- Backbone of a two-jaw robot gripper, indoors; 20 a year.
- Datum: middle of the rail's running face; X along rail, Z toward arm, mm. Starred items repeat, turned half round Z.
- Rail 200×12×8, z 0–8, M3 screws at 25 pitch; carriage stops at x 95*.
- Servo* 28.5×46.5×34: shaft x 97.5, z 19.5, 11.25 from its lower end; front face y −8. M2.5 threads ±11 beside and 32 above the shaft, and in its outer flank at y 3, z 23.5. Slides 1 in, 0.75 out.
- Drive pulley* Ø27.5, y −10 to −30.
- Idler* Ø27.5, y −9.5 to −33.5, on a 4×40 shaft at x −67.5, z 19.5; 90 N.
- Belt* round both pulleys, 10 wide: y −16.5 to −26.5, z 5.3 to 33.7.
- Adapter on z 57: lugs 20×6×13 at x ±15, M5 holes at z 51.
- Camera bracket's edge: y −13.5.
- Panel sockets 8×5: y 32, x −48, −34.5, 48. The jaws' leads to the first two are tied below them, with ties 2.5 wide.
- Servo wires cross sides.
- Jaws: 45 N outward, 129 below datum.

Everything but the camera hangs on one beam 16 mm thick, with the rail let into its lower edge. It is printed in PETG on its flat top, so the rail's seat is a top face. Six rail screws go into heat-set inserts; the outermost rail holes lie under the servos and stay empty.

Each servo slides in a pocket 30.5 mm wide. Two case screws lock it through slots in a plate 4 mm thick, and a third hole in the end wall takes the screw that tensions the belt.

The idler pulls with 90 N, so its shaft is held at both ends: in the beam and in an arm 5 mm thick beyond the pulley. Both seats are reamed in line. A set screw behind the shaft keeps it from creeping out.

The beam thickens to 26 mm round the adapter's lugs. Cross bolts clamp each lug on the front wall of its slot, which leaves all the play behind it. Ribbed ledges carry the sockets, and three hooks hold the servo wires.

The model, in CadQuery:

```python
"""Frame."""

import math
import cadquery as cq

PLAY = 0.25  # on each side of a bought part in a printed pocket
PUSH = 0.3  # in all, where a part is pushed into a printed slot
LEAD_IN = 0.5
CAP_HEAD = {2: (3.8, 1.5), 2.5: (4.5, 2), 3: (5.5, 2.5), 5: (8.5, 4)}
NUT = {3: (5.5, 2.4), 5: (8, 4.7)}
CLEAR = {2: 2.4, 2.5: 2.9, 3: 3.4, 6: 6.6}
BUTTON_HEAD = {2.5: (4.7, 1.4, 1.5), 6: (10.5, 3.3, 4)}  # ISO 7380: diameter, height, key
INSERT = {3: (4, 5.7), 5: (6, 7)}  # heat-set: hole, length
NUT_GRIP = 0.08  # by which a pressed nut is wider than its pocket
RAIL_L = 200
RAIL_W = 12
RAIL_H = 8
RAIL_PITCH = 25
RAIL_SCREWS = 6  # the outermost holes lie under the servos and stay empty
SERVO_W = 28.5
SERVO_L = 46.5
SERVO_D = 34
SERVO_NOSE = 11.25
SERVO_HOLES_X = 11
SERVO_HOLES_Y = (-8, 32)
SIDE_HOLES_Y = (4, 28)
SIDE_HOLES_Z = (-11, -23)
BELT_PITCH = 3
BELT_BACK = 0.8
SLACKEN, TIGHTEN = 1, 0.75
TEETH = 28
PITCH_R = TEETH * BELT_PITCH / (2 * math.pi)
IDLER_L = 22
BEARING_LIP = 1
SHAFT_SEAT = 3.97
SHAFT_END = 37.5
SHAFT_SCREW_D = 5
FRAME_L, FRAME_TOP, BEAM_T, WALL = 230, 57, 16, 2.5
BEAM_Z, END_BLOCK_X = 5.5, 95
AXIS_Z = RAIL_H + PLAY + SERVO_NOSE
DRIVE_X, IDLER_X = 97.5, -67.5
END_WALL_Y, END_WALL_TOP, END_HOLE_D = 26, 36, 5
END_HOLE_Y, END_HOLE_Z = -BEAM_T / 2 - SIDE_HOLES_Z[0], AXIS_Z + SIDE_HOLES_Y[0]
END_HOLE_X = FRAME_L / 2 - BUTTON_HEAD[2.5][1]  # the screw's seat
BELT_ROOM = 0.8  # between the tightest belt and the end wall, which is hollowed there so that a slack one slips over the pulley's flange
SERVO_PLATE_T = 4  # the servo's two screws clamp it at 0.2 N m, through captive washers that bridge the slots
WEB_T, WEB_HOLE = 1.5, 21.5  # behind the drive pulley; it ties the end block to beam and wall
ARM_W, ARM_Y, ARM_T, ARM_ROOT_Z, ARM_TIP_Z, ARM_HOLE = 23.5, 40, 5, 40, 7.5, 3.2
HOUSING_X = ARM_W / 2 - IDLER_X
IDLER_Y = (BEAM_T / 2 + ARM_Y - ARM_T - IDLER_L) / 2  # the idler's nearer face
THRUST_D, THRUST_PLAY = 5.8, 0.3  # bosses that locate the inner rings
WINDOWS, WINDOW_Z0, WINDOW_Z1 = ((12.5, 13), (51.5, 16)), 14, 32  # middle, width
BOSS_L, BOSS_FACE_L, BOSS_Y, BOSS_Z, BOSS_SLOPE = 50, 41, 13, 44.5, 0.5
CROSS_X, CROSS_Z, CROSS_HOLE = 15, 51, 5.1
WIRE_SLOT_W, WIRE_SLOT_H, WIRE_Z = 11, 5, 37  # passes a bus plug through the beam
HOOKS, HOOK_PITCH, HOOK_W, HOOK_H, HOOK_Y, HOOK_SLOT = 3, 30, 9, 9, 11.5, 2  # keep the bus wires off the far belt
LEDGE_W, LEDGE_Y, LEDGE_T, LEDGE_H = 16, 39, 2.5, 12  # ribbed ledges hold the sockets for the arm's leads outside the far belt
ARM_SOCKETS_X, ARM_SOCKET_Y = (-48, -34.5, 48), 32  # left pad, right pad, power
TAB_W, TAB_T, TAB_WAIST, TAB_END = 6, 4, 4, 35  # each pad's lead is tied to a tab under its socket
TIE_Z = 38.5
TIE_W = 2.5
ARM_SOCKET_W = 8
ARM_SOCKET_D = 5
LUG_W, LUG_T, LUG_H = 20, 6, 13


def block(xs, ys, zs):
    """A box between two values on each axis."""
    spans = (xs, ys, zs)
    return cq.Workplane().box(*(abs(b - a) for a, b in spans)).translate(tuple(sum(span) / 2 for span in spans))


def across(width, middle=0):
    return middle - width / 2, middle + width / 2


def facing_camera(x, y, z):
    """A workplane whose Z points to -Y and whose Y points up."""
    return cq.Workplane("XZ", origin=(x, y, z))


def facing_away(x, y, z):
    """A workplane whose Z points to +Y."""
    return cq.Workplane(cq.Plane((x, y, z), (1, 0, 0), (0, 1, 0)))


def facing_down(x, y, z):
    return cq.Workplane(cq.Plane((x, y, z), (1, 0, 0), (0, 0, -1)))


def cone(at, d1, d2, height):
    """A cone up the Z of a workplane."""
    return cq.Solid.makeCone(d1 / 2, d2 / 2, height, at.plane.origin, at.plane.zDir)


def bore(at, d, depth, lead_in=0.0):
    """A flat-bottomed hole down the Z of a workplane, with a chamfered mouth."""
    foot = at.workplane(offset=-lead_in)
    hole = foot.circle(d / 2).extrude(lead_in - depth)
    if lead_in:
        hole = hole.union(cone(foot, d, d + 2 * lead_in, lead_in))
    return hole


def pocket(at, length, width, depth):
    """A rectangular pocket down the Z of a workplane, with a chamfered mouth."""
    return (
        at.rect(length + 2 * LEAD_IN, width + 2 * LEAD_IN)
        .workplane(offset=-LEAD_IN)
        .rect(length, width)
        .workplane(offset=LEAD_IN - depth)
        .rect(length, width)
        .loft(ruled=True)
    )


def bevel(length, at, turn=0):
    """Chamfers a square edge about that point; the edge lies along X, or is turned so far toward Z."""
    return (
        cq.Workplane()
        .box(length, LEAD_IN * math.sqrt(2), LEAD_IN * math.sqrt(2))
        .rotate((0, 0, 0), (1, 0, 0), 45)
        .rotate((0, 0, 0), (0, 1, 0), turn)
        .translate(at)
    )


def servo_slot(at, d, depth):
    """A hole down the Z of a workplane, drawn out along X by the servo's travel."""
    return at.center((TIGHTEN - SLACKEN) / 2, 0).slot2D(TIGHTEN + SLACKEN + d, d).extrude(-depth)


def hexagon(at, af, depth, lead_in):
    """A hexagon prism down the Z of a workplane, for nut pockets."""
    corners = af / math.cos(math.pi / 6)
    mouth = (af + 2 * lead_in) / math.cos(math.pi / 6)
    return (
        at.polygon(6, mouth)
        .workplane(offset=-lead_in)
        .polygon(6, corners)
        .workplane(offset=lead_in - depth)
        .polygon(6, corners)
        .loft(ruled=True)
    )


def half_turn(body):
    return body.rotate((0, 0, 0), (0, 0, 1), 180)


half, side = FRAME_L / 2, BEAM_T / 2
pocket_x = (DRIVE_X - SERVO_W / 2 - SLACKEN - PLAY, DRIVE_X + SERVO_W / 2 + TIGHTEN)
pocket_l, pocket_h = pocket_x[1] - pocket_x[0], SERVO_L + 2 * PLAY
pocket_mid = sum(pocket_x) / 2
arm_x = (-HOUSING_X, ARM_W - HOUSING_X)
thrust = IDLER_Y - BEARING_LIP - THRUST_PLAY - side

frame = block(across(FRAME_L), across(BEAM_T), (BEAM_Z, FRAME_TOP))

# Boss round the adapter's lugs, sloping out of both faces
boss_h = FRAME_TOP - BOSS_Z
boss = (
    cq.Workplane("XZ", origin=(0, BOSS_Y, FRAME_TOP))
    .center(0, -(boss_h - BOSS_SLOPE) / 2)
    .rect(BOSS_FACE_L, boss_h - BOSS_SLOPE)
    .workplane(offset=BOSS_Y - side, origin=(0, 0, FRAME_TOP - boss_h / 2))
    .rect(BOSS_L, boss_h)
    .workplane(offset=BEAM_T)
    .rect(BOSS_L, boss_h)
    .workplane(offset=BOSS_Y - side, origin=(0, 0, FRAME_TOP - (boss_h - BOSS_SLOPE) / 2))
    .rect(BOSS_FACE_L, boss_h - BOSS_SLOPE)
    .loft(ruled=True)
)
frame = frame.union(boss)

# One drive end and the idler arm of the other belt; a half turn gives the rest
ends = (
    block((END_BLOCK_X, half), across(BEAM_T), (0, BEAM_Z))  # stops the carriage
    .union(block((half - WALL, half), (-END_WALL_Y, END_WALL_Y), (RAIL_H, END_WALL_TOP)))  # end wall, guards the pulley
    .union(block((half - WALL, half), (0, END_WALL_Y), (RAIL_H, FRAME_TOP)))
    .union(block((HOUSING_X, half), (0, END_WALL_Y), (ARM_ROOT_Z, FRAME_TOP)))  # servo housing
    .union(block((HOUSING_X, half), (-side - SERVO_PLATE_T, 0), (END_WALL_TOP, FRAME_TOP)))  # the plate that the servo is screwed to
    .union(block(arm_x, (-ARM_Y, 0), (ARM_ROOT_Z, FRAME_TOP)))  # idler arm
    .union(block(arm_x, (-ARM_Y, ARM_T - ARM_Y), (ARM_TIP_Z, FRAME_TOP)))
    .union(cone(facing_camera(IDLER_X, -side, AXIS_Z), THRUST_D + 2 * thrust, THRUST_D, thrust))
    .union(cone(facing_away(IDLER_X, ARM_T - ARM_Y, AXIS_Z), THRUST_D + 2 * thrust, THRUST_D, thrust))
    .union(block((HOUSING_X, half), (-side - WEB_T, 0), (BEAM_Z, AXIS_Z - WEB_HOLE / 2)))
    .union(block((DRIVE_X, half), (-side - WEB_T, 0), (BEAM_Z, END_WALL_TOP)))
    .cut(servo_slot(facing_away(DRIVE_X, -side, AXIS_Z), WEB_HOLE, WEB_T))
)
frame = frame.union(ends).union(half_turn(ends))

for x in ARM_SOCKETS_X:
    ledge = (
        cq.Workplane("YZ", origin=(x, 0, 0))
        .polyline([(side, FRAME_TOP), (side, FRAME_TOP - LEDGE_H), (LEDGE_Y, FRAME_TOP - LEDGE_T), (LEDGE_Y, FRAME_TOP)])
        .close()
        .extrude(LEDGE_W / 2, both=True)
    )
    frame = frame.union(ledge)
for x in ARM_SOCKETS_X:
    frame = frame.cut(
        block(across(LEDGE_W - 2 * LEDGE_T, x), (side, LEDGE_Y), (FRAME_TOP - LEDGE_H, FRAME_TOP - LEDGE_T))
    ).cut(
        block(across(ARM_SOCKET_W + PUSH, x), across(ARM_SOCKET_D + PUSH, ARM_SOCKET_Y), (FRAME_TOP - LEDGE_T, FRAME_TOP))
    )

tie_z0, tie_z1 = across(TIE_W + 2 * PLAY, TIE_Z)
tab = (
    (LEDGE_W, FRAME_TOP),
    (LEDGE_W, FRAME_TOP - LEDGE_T),
    (TAB_W, TIE_Z + TIE_W),
    (TAB_W, tie_z1),
    (TAB_WAIST, tie_z1),
    (TAB_WAIST, tie_z0),
    (TAB_W, tie_z0),
    (TAB_W, TAB_END),
)
outline = [(way * width / 2, z) for way in (1, -1) for width, z in tab[::-way]]
for x in ARM_SOCKETS_X[:2]:
    frame = frame.union(facing_camera(x, LEDGE_Y, 0).polyline(outline).close().extrude(TAB_T))

for k in range(HOOKS):  # they open up and down in turn, so that the wires stay in
    hook_x = across(HOOK_W, (k - HOOKS // 2) * HOOK_PITCH)
    up = (-1) ** k
    frame = frame.union(block(hook_x, (0, HOOK_Y + 2 * HOOK_SLOT), across(HOOK_H, WIRE_Z))).cut(
        block(hook_x, across(HOOK_SLOT, HOOK_Y), (WIRE_Z + up * (HOOK_SLOT - HOOK_H / 2), WIRE_Z + up * HOOK_H))
    )

end_hole = cq.Workplane("YZ", origin=(half, END_HOLE_Y, END_HOLE_Z))
end_cuts = [
    pocket(facing_away(pocket_mid, END_WALL_Y, RAIL_H + pocket_h / 2), pocket_l, pocket_h, SERVO_D),
    bevel(pocket_l, (pocket_mid, side, RAIL_H)),
    bevel(ARM_ROOT_Z - RAIL_H, (pocket_x[0], side, (ARM_ROOT_Z + RAIL_H) / 2), 90),
    *(
        servo_slot(facing_camera(x, -side - SERVO_PLATE_T, AXIS_Z + SERVO_HOLES_Y[1]), CLEAR[2.5], SERVO_PLATE_T)
        for x in across(2 * SERVO_HOLES_X, DRIVE_X)
    ),
    bore(end_hole, CLEAR[2.5], WALL),
    bore(end_hole, END_HOLE_D, half - END_HOLE_X),
    bore(
        facing_camera(DRIVE_X + TIGHTEN, -END_WALL_Y, AXIS_Z),
        2 * (PITCH_R + BELT_BACK + BELT_ROOM),
        END_WALL_Y - side - WEB_T,
    ),
    # the idler's shaft is pressed in from the other side
    bore(facing_away(IDLER_X, side, AXIS_Z), INSERT[SHAFT_SCREW_D][0], side, LEAD_IN),
    bore(facing_away(IDLER_X, 0, AXIS_Z), SHAFT_SEAT, SHAFT_END + LEAD_IN, LEAD_IN),
    bore(facing_away(IDLER_X, 0, AXIS_Z), ARM_HOLE, ARM_Y),
    *(block(across(width, x), across(BEAM_T), (WINDOW_Z0, WINDOW_Z1)) for x, width in WINDOWS),
]
for tool in end_cuts:
    frame = frame.cut(tool).cut(half_turn(tool))
frame = frame.cut(block(across(WIRE_SLOT_W, IDLER_X), across(BEAM_T), across(WIRE_SLOT_H, WIRE_Z)))

# Rail seat: MGN12, with holes for heat-set inserts
frame = frame.cut(pocket(facing_down(0, 0, 0), RAIL_L + 2 * PLAY, RAIL_W + PUSH, RAIL_H))
for y in across(RAIL_W + PUSH):
    frame = frame.cut(bevel(2 * END_BLOCK_X, (0, y, BEAM_Z)))
for k in range(RAIL_SCREWS):
    x = (k - (RAIL_SCREWS - 1) / 2) * RAIL_PITCH
    frame = frame.cut(bore(facing_down(x, 0, RAIL_H), INSERT[3][0], WINDOW_Z0 - RAIL_H + LEAD_IN, LEAD_IN))

# Cross bolts: heads on the far side, nuts pressed in toward the camera
for x in (-CROSS_X, CROSS_X):
    # slots for the lugs, with all their play behind them
    lug_slot = cq.Workplane("XY", origin=(x, PUSH / 2, FRAME_TOP))
    frame = (
        frame.cut(pocket(lug_slot, LUG_W + 2 * PLAY, LUG_T + PUSH, LUG_H + LEAD_IN))
        .cut(bore(facing_away(x, BOSS_Y, CROSS_Z), CROSS_HOLE, 2 * BOSS_Y))
        .cut(bore(facing_away(x, BOSS_Y, CROSS_Z), CAP_HEAD[5][0] + 2 * PLAY, BOSS_Y, LEAD_IN))
        .cut(hexagon(facing_camera(x, -BOSS_Y, CROSS_Z), NUT[5][0] - NUT_GRIP, BOSS_Y - side, LEAD_IN))
    )
frame = frame.cut(bevel(BOSS_L, (0, -BOSS_Y, FRAME_TOP)))  # passes the camera bracket's edge

result = frame
```
